- Soft flesh of a robotic finger, from the end of its knuckle to the fingertip. People touch it, and it grips objects with up to about 6 N.
- Datum: the middle joint, which bends 0 to 135 degrees.
- Inside, from 29 to 21.5 mm before the joint: a nylon oval, 15 x 13 mm. Across the joint: a hollow sleeve, about 16 x 14 mm outside and 18 mm wide at the joint itself. From 21.5 mm after it: a core of 10 x 8.4 mm, bending 18 degrees toward the palm, with a nail that stays bare.
- The joint's return spring gives only 16 N mm/rad, and must still open the finger. In the straight finger it is still bowed by 27 degrees.
- A tendon well on the back, 40 mm past the joint, must stay reachable.
- A soft knuckle, 18.2 x 16.7 mm, is bonded to the rear end.
- In the flat hand, neighbouring fingers stand at least 26.5 mm apart at this joint, centre to centre.
- 30 a year, used in a dry laboratory.

The conflict is between thick, soft flesh for gripping and a joint spring of only 16 N mm/rad. Very soft silicone, Shore 00-30, poured round the finished core, gives the flesh. The shape has to free the joint.

Over the joint the skin thins to about 1 mm on the back. Each flank has an ear that bulges out and a crease below it, so the wall folds instead of being squeezed. I mould it bent at 30 degrees, within the joint's range. It is then stretched less at full bend than a skin moulded straight, but it pulls against opening. In the straight finger the spring has 27 degrees of bow left: 16 x 0.47 = 7.5 N mm. Moulded at 90 degrees, the palm side, about 30 mm² with the sleeve, would be stretched there by about half: 0.07 MPa x 0.5 x 30 mm² = 1 N, 11 mm from the spring, or about 11 N mm. So the finger would stop some 10 degrees short of straight. Moulded at 30 degrees, the palm side is stretched from about 36 to 41 mm, say 15%: 0.07 MPa x 0.15 x 30 mm² = 0.3 N, or about 3.5 N mm, which leaves the spring 4 N mm to spare. In return the flanks bulge further in a fist, where neighbouring fingers may touch.

At 30 degrees the bowed spring holds both halves of the finger 1.1 mm closer to the joint than at 90, where the distances in the brief are measured, and the skin is drawn to suit. I ask the sleeve's designer to mould the sleeve in this same pose. The foam that holds the sleeve out while I pour must then be about 2 mm thick at the joint instead of 7, which I ask of its designer. The nylon guide rings on the spring stand higher in this pose too: the upper corners of the two outer ones press the sleeve out by 0.6 to 0.7 mm, and leave only about 0.5 mm of skin over it there. With the sleeve's own 0.6 mm the nylon is still covered by about 1 mm, on the back, which doesn't grip.

Elsewhere there is room for flesh: about 2 mm or more round the first segment and 1.5 to 4 mm under the fingertip's pad. The core's nail stands through the skin. A taper plug in the mould leaves the hole to the tendon's well.

The two mould halves meet along back and palm side, where a seam 0.25 mm high remains.

The part in CadQuery (millimetres):

```python
"""Finger skin."""

import math
import cadquery as cq

MIDDLE_BEND = 30  # as skin and sleeve are moulded: at 90 they would keep the finger from opening fully
FIRST_LENGTH = 40
STRIP_TO = 11
SEGMENT_WIDE, SEGMENT_HIGH, SEGMENT_FROM = 15, 13, STRIP_TO - FIRST_LENGTH
JOINT_HALF, NECK_LONG, NECK_HALF, NECK_HIGH = 18, 3.5, 6.4, 6  # the sleeve is tied on a neck at each side of the middle joint
JOINT_CLOSER = 1.1  # stations are measured at a bend of 90 degrees; at 30 the bowed spring holds each neck so much closer to the joint
THREAD_THICK = 0.35
TIE_LONG = 1.2
SLEEVE_WALL, SLEEVE_LAP = 0.6, 3  # a moulded film
TIP_D = 10
FINGER_BAR = (8.4, -1.6, 3)
FINGER_END, FINGER_TIP = (2.4, 7, 18), 18.5  # a finger's core: height, length and bend of its arc at the end joint, and the straight length after it
KNOT_AT = 12
KNOT_WELL = 3
PLUG_D, PLUG_SEAT = 3.4, (1.3, 3)  # the well's mouth is a taper, above the pin, for the plug that shuts it while the skin is poured
NAIL = (45.6, -7.1, 48, 3.4, 5)  # along the finger, above its axis, slope, half length, half width
NAIL_PROUD, NAIL_ROOT, SEAM_PROUD, SEAM_WIDE = 0.4, 0.75, 0.25, 0.6  # a nail's root is cut straight, at that share of its half length
SKIN = [(-29, 8.4, -29, 9.2, 9.4), (-24, 8.6, -24.5, 10, 9.7), (-19, 8.6, -20, 10, 9.8), (-13.5, 8.5, -16, 9.5, 9.7), (-8, 8.3, -12.5, 8.7, 9.5),
        (-3, 8.1, -10, 8, 9.5, 0.3, 0.1), (-0.5, 8.2, -8.6, 7.5, 9.6, 1.6, 1), (0, 8.4, 0, 7.2, 9.8, 2.8, 3), (0.5, 8.2, 8.6, 7.5, 9.6, 2, 1.9),
        (3, 8.1, 10, 7.8, 9.3, 0.9, 0.9), (8, 8.2, 12.5, 8.2, 9, 0.1, 0.3), (13.5, 8.1, 16, 8.5, 8.6), (19, 7.8, 20.5, 8.8, 8.3), (26, 6.7, 26, 8.4, 7.7),
        (33, 5.1, 31.5, 9.8, 7.5), (40, 2.7, 37.5, 10.8, 7.3), (45, -0.4, 42.5, 10.7, 6.9), (48, -3.2, 46, 9.9, 6), (50, -5.4, 48.7, 8.7, 3.9), (50.6, -6.7, 50.1, 7.7, 1.3)]
SLEEVE = [(-8, 6.5, -12.5, 6.5, 7.4), (-2, 6.5, -9.3, 6.2, 7.3, 0, 0.3), (-0.5, 6.6, -8, 5.9, 7.3, 0.8, 1.2), (0, 6.7, 0, 5.8, 7.4, 1.5, 2.3),
          (0.5, 6.6, 8, 5.9, 7.3, 1, 1.6), (2, 6.5, 9.3, 6.2, 7.3, 0.5, 1), (9.5, 6.7, 13, 6.4, 7.5, 0, 0.3)]  # its inside, between the necks
EAR, CREASE = (80, 20), (112, 22)  # where they lie round a section, in degrees from the back, and how far they spread
FULLNESS = 0.05  # by how much a skin's section is fuller than an ellipse


def turn(bend):
    return cq.Location((0, 0, 0), (0, 1, 0), bend)


def position(at):
    return cq.Vector(at.toTuple()[0])


def leg(station, up=0.0):
    """The place at that station before (-) or after (+) a bend: X along the digit, Z toward its back. Stations between -1 and 1 go round the bend."""
    closer = JOINT_CLOSER * min(max(station / JOINT_HALF, -1), 1)
    return turn(MIDDLE_BEND / 2 * min(max(station, -1), 1)) * cq.Location((station - closer, 0, up))


def across(at):
    """The sketch plane across a digit: its Y points to the back of the digit."""
    return cq.Plane(at * cq.Location(cq.Plane.YZ()))


def rib(row, grow, seam):
    """One side of a skin's section, from its back to its palm side."""
    back, up, front, down, half, ear, crease = (*row, 0, 0)[:7]
    top = position(leg(back, up + grow))
    bottom = position(leg(front, -(down + grow) / (1 if front else math.cos(math.radians(MIDDLE_BEND / 2)))))
    centre, high, wide, step = (top + bottom) * 0.5, (top - bottom) * 0.5, cq.Vector(0, half + grow, 0), math.pi / 12

    def swell(a, at, spread):
        return math.exp(-((math.degrees(a) - at) / spread) ** 2)

    points = [centre + (high * math.cos(a) + wide * math.sin(a)) * (1 + FULLNESS * math.sin(2 * a) ** 2)
              + cq.Vector(0, ear * swell(a, *EAR) - crease * swell(a, *CREASE), 0)
              for a in (k * step for k in range(1, 12))]
    start, end, ridges = top, bottom, []
    if seam:
        start, end = (spot + cq.Vector(0, SEAM_WIDE / 2, 0) for spot in (top, bottom))
        proud = high.normalized() * SEAM_PROUD
        ridges = [cq.Edge.makeLine(top + proud, start), cq.Edge.makeLine(bottom - proud, end)]
    side = cq.Edge.makeSpline([start, *points, end], tangents=[wide * step, wide * -step], parameters=list(range(13)), scale=False)
    return [*ridges[:1], side, *ridges[1:]]


def whole(side):
    """The section of which that is one side."""
    return cq.Face.makeFromWires(cq.Wire.assembleEdges([*side, *(edge.mirror("XZ") for edge in side)]))


def flesh(rows, grow=0.0, seam=True, ruled=False):
    """A smooth, mirror-symmetric body through rows of a skin; its two sides meet at the mould's seam, which stands as a fine ridge along a skin's back and its palm side."""
    ribs = [rib(row, grow, seam and not grow) for row in rows]
    loft = cq.Solid.makeLoft([cq.Wire.assembleEdges(edges) for edges in ribs], ruled)
    side = [face for face in loft.Faces() if face.geomType() != "PLANE"]
    shell = cq.Shell.makeShell([*side, *(face.mirror("XZ") for face in side), whole(ribs[0]), whole(ribs[-1])])
    return cq.Solid.makeSolid(shell).fix()


def neck_row(side, more=0.0):
    return side * (JOINT_HALF + more), NECK_HIGH, side * (JOINT_HALF + more), NECK_HIGH, NECK_HALF


def neck(side, long=NECK_LONG, grow=0.0, more=0.0):
    """The oval neck before (-1) or after (1) the middle joint, from its face on."""
    return cq.Solid.extrudeLinear(whole(rib(neck_row(side, more), grow, False)), cq.Plane(leg(side)).xDir * (side * long))


def station(t):
    """The place t along the spine of the finger's core: an arc at the end joint, then straight."""
    up, length, bend = FINGER_END
    part, r = min(t, length), length / math.radians(bend)
    return (leg(JOINT_HALF + NECK_LONG, up) * cq.Location((0, 0, -r)) * turn(bend * part / length)
            * cq.Location((0, 0, r)) * cq.Location((t - part, 0, 0)))


def first_segment_form():
    return (
        cq.Workplane(across(leg(SEGMENT_FROM)))
        .ellipse(SEGMENT_WIDE / 2, SEGMENT_HIGH / 2)
        .extrude(-JOINT_HALF - NECK_LONG - SEGMENT_FROM)
        .union(cq.Workplane(obj=neck(-1)))
    )


def nail_plate():
    """The nail, which stands proud of the skin."""
    _, _, slope, half_long, half_wide = NAIL
    at = leg(*NAIL[:2]) * turn(slope)
    crown = flesh(SKIN, grow=NAIL_PROUD).translate(cq.Plane(leg(1)).xDir * (NAIL_PROUD / 2))
    root = cq.Plane(at * cq.Location((-NAIL_ROOT * half_long, 0, 0)))
    return (
        cq.Workplane(cq.Plane(at))
        .ellipse(half_long - 2, half_wide - 2)
        .workplane(offset=9)
        .ellipse(half_long + 4, half_wide + 4)
        .loft()
        .intersect(cq.Workplane(root).box(30, 30, 30, centered=(False, True, True)))
        .intersect(cq.Workplane(obj=crown))
    )


def finger_tip_form():
    """A core's round end, and the nail."""
    high, up, rounding = FINGER_BAR
    length = FINGER_END[1]
    spots = [position(station(t)) for t in (0, length / 2, length, length + FINGER_TIP)]
    spine = cq.Wire.assembleEdges([cq.Edge.makeThreePointArc(*spots[:3]), cq.Edge.makeLine(*spots[2:])])
    core = (
        cq.Workplane(across(station(0)))
        .center(0, up)
        .ellipse(TIP_D / 2, high / 2)
        .sweep(spine, transition="transformed")
        .faces(cq.selectors.NearestToPointSelector(spots[-1].toTuple()))
        .edges()
        .fillet(rounding)
    )
    return cq.Workplane(obj=neck(1)).union(core.union(nail_plate()))


def knot_plug(at):
    """A loose taper plug, which seats in the well's mouth above the anchor pin: it keeps the silicone out of well and channel, and forms the skin's hole."""
    return (
        cq.Workplane(cq.Plane(at * cq.Location(cq.Plane.XZ())))
        .polyline([(0, PLUG_SEAT[0]), (KNOT_WELL / 2, PLUG_SEAT[0]), (PLUG_D / 2, PLUG_SEAT[1]), (PLUG_D / 2, TIP_D), (0, TIP_D)])
        .close()
        .revolve(360, (0, 0, 0), (0, 1, 0))
    )


def sleeve_form(grow=SLEEVE_WALL, lap=SLEEVE_LAP):
    """The sleeve's outside; its inside, if not grown."""
    return flesh([neck_row(-1, lap), neck_row(-1), *SLEEVE, neck_row(1), neck_row(1, lap)], grow=grow, seam=False, ruled=True)


def tie_form(side):
    return neck(side, TIE_LONG, SLEEVE_WALL + THREAD_THICK, (SLEEVE_LAP - TIE_LONG) / 2)


def finger_insert():
    """The outside of all that stands in the mould when a finger's skin is poured; knuckle and root are glued on afterwards."""
    return (
        first_segment_form()
        .union(cq.Workplane(obj=sleeve_form()))
        .union(finger_tip_form())
        .union(knot_plug(station(FINGER_END[1] + KNOT_AT)))
        .union(cq.Workplane(obj=tie_form(-1)))
        .union(cq.Workplane(obj=tie_form(1)))
    )


result = cq.Workplane(obj=flesh(SKIN)).cut(finger_insert())
```
